A greenhouse robot has a welded frame of 40 × 40 × 2 mm steel tube. Covers, a battery strap and a sensor arm are screwed down beside the tubes, and each screw needs a firm seat.

- Screw: M6, upright, its axis 11 mm out from the tube's side face and midway along a 40 mm wide stretch of it.
- On eight of the nine seats a 2 mm deck lies on tube and seat together, so their tops are level. The screw, with an 18 mm washer above the deck, reaches 8.4 mm below that level.
- The ninth sits on the side of an upright tube, 40 mm wide, and takes its screw from below.
- Pull: up to 280 N along the screw (half of a 19 kg battery at 3 g).
- Across the finished frame, the screws must match covers that can shift only 1 mm.
- Damp air.
- 450 a year.

The seat has to put an M6 thread 11 mm off a tube wall that is too thin to tap. A small block of S235, laser-cut from 8 mm plate, welds straight to the tube. The 8 mm gives the screw more thread than its own diameter.

It is 40 mm wide, to use the full width of the upright tube for its weld, and 30 mm long, so the 18 mm washer is backed all round. The two outer corners are rounded to 6 mm. A pull of 280 N at 11 mm bends the root by 3.1 N m; over 427 mm³ that is 7 MPa, so strength doesn't set the size.

Welding moves the frame by more than the covers allow. The thread is therefore drilled and tapped through a template after welding, and masked when the frame is powder coated.

The model, in build123d:

```python
"""Deck pad."""

from build123d import *

Z = Vector(0, 0, 1)
PAD = 8
DECK_PAD, DECK_PAD_HOLE = (30, 40), 11


def at(point, out=Z, across=None):
    """A place at point whose own z points along out, and whose own x along across."""
    return Location(Plane(Vector(point), x_dir=across, z_dir=out))


def drill(d, points, depth, out=Z):
    with Locations(*[at(point, out) for point in points]):
        Hole(d / 2, depth)


with BuildPart() as pad:
    with BuildSketch() as outline:
        Rectangle(*DECK_PAD, align=(Align.MIN, Align.CENTER))
        fillet(outline.vertices().group_by(Axis.X)[-1], 6)
    extrude(amount=PAD)
    drill(6, [(DECK_PAD_HOLE, 0, PAD)], PAD)

result = pad.part
```
